Job: close the rear of an aluminium gear housing in a robot's elbow, and hold the rear bearing and seal of the hollow spindle inside.

All positions run from the housing's rear face, inward positive.
- Housing: octagonal, 180 mm across flats; bore 156 mm, 8 mm deep, with an O-ring groove round its mouth, open to the bore, 2 mm wide and 1.15 mm deep; eight M5 threads on 174 mm, in line with the corners.
- Bearing 60 × 85 × 13 mm, from 7 to 20 mm, with a 0.5 mm preload shim behind its outer ring.
- Lip seal 60 × 75 × 8 mm, from −4 to 4 mm.
- The 60 mm spindle ends at −7 mm.

The bearing carries 2.3 kN at rest and about 6.5 kN in the hardest moves, at up to 60 rpm. Oil inside; the housing runs 35 K above room temperature. The outer ring must never creep. Cables hang just behind, so nothing may project there. Quantity: 300 a year.

Bearing, seal and housing bore must share one axis, so spigot, bearing seat and seal seat are milled in one set-up from 6061-T6 plate. Aluminium also grows with the housing, which keeps the spigot's fit.

It does loosen on the steel bearing: 85 × 11 × 10⁻⁶ × 35 = 0.033 mm. The seat's tolerance of ±0.011 mm (JS6) and the ring's of 0 to −0.015 mm can take another 0.026 mm. The seat is therefore bored to 84.93 ± 0.011 mm, 0.07 mm tight, which leaves at least 0.07 − 0.033 − 0.026 = 0.011 mm when warm. At 0.05 mm tight, the worst pair would be 0.009 mm loose when warm, and the ring could creep.

A 7 mm octagonal plate, 176 mm across flats, carries a spigot 6 mm high. The O-ring groove and the spigot's 0.5 mm chamfer leave 4.35 mm of that height in contact, so at 6.5 kN its pressure in the housing is 6,500 / (156 × 4.35) = 9.6 MPa. A 98 mm boss reaches in to 19 mm and surrounds the bearing with a 6.5 mm wall. The seat's floor lies at 6.5 mm, which leaves room for the shim. Behind it come the seal's bore and a 63 mm hole for the spindle.

The M5 screws sit in the corners, outside the O-ring, and are countersunk so that the rear stays flat for the cables.

The part in CadQuery (millimetres):

```python
"""J4 rear cover. Z points inward along the spindle; the housing's rear face is at z = 93."""

from math import cos, radians
import cadquery as cq

CLEARANCE = 5.5  # ISO 273, medium
SUNK_HEAD = 2.24  # ISO 10642, times the thread
FIT = 0.02  # off the radius of a spigot
LEAD = 0.5  # lead-in chamfer

TAIL_BEARING = (60, 85, 13)
TAIL_SEAL = (60, 75, 8)
WARM_FIT = 0.07  # off the bearing seat's diameter, so that the ring stays tight when warm
SHIM = 0.5
BARREL_REAR = 93
TAIL_SEAT = 100
REAR_COVER_FACE = 86
REAR_COVER_BOSSES = [(78 - FIT, BARREL_REAR + 6), (49, 112)]

result = (
    cq.Workplane("XY", origin=(0, 0, REAR_COVER_FACE))
    .transformed(rotate=(0, 0, 22.5))
    .polygon(8, 2 * 88 / cos(radians(22.5)))
    .extrude(BARREL_REAR - REAR_COVER_FACE)
    .edges("|Z")
    .fillet(14)
)

for r, top in REAR_COVER_BOSSES:
    boss = (
        cq.Workplane("XY", origin=(0, 0, BARREL_REAR))
        .circle(r)
        .extrude(top - BARREL_REAR)
        .faces(">Z")
        .edges()
        .chamfer(LEAD)
    )
    result = result.union(boss)

# A stepped bore: bearing seat, seal seat and shaft opening
bearing_r = (TAIL_BEARING[1] - WARM_FIT) / 2
bearing_floor = TAIL_SEAT - SHIM
seal_r = TAIL_SEAL[1] / 2
bore = (
    cq.Workplane("XZ")
    .polyline([
        (0, 113),
        (bearing_r + LEAD, 113),
        (bearing_r + LEAD, 112),
        (bearing_r, 112 - LEAD),
        (bearing_r, bearing_floor),
        (seal_r + LEAD, bearing_floor),
        (seal_r, bearing_floor - LEAD),
        (seal_r, 89),
        (63 / 2, 89),
        (63 / 2, REAR_COVER_FACE - 1),
        (0, REAR_COVER_FACE - 1),
    ])
    .close()
    .revolve(360, (0, 0), (0, 1))
)
result = result.cut(bore)

result = (
    result.faces("<Z")
    .workplane(origin=(0, 0, REAR_COVER_FACE))
    .polarArray(87, 22.5, 360, 8)
    .cskHole(CLEARANCE, SUNK_HEAD * 5 + 0.04, 90)
)
```
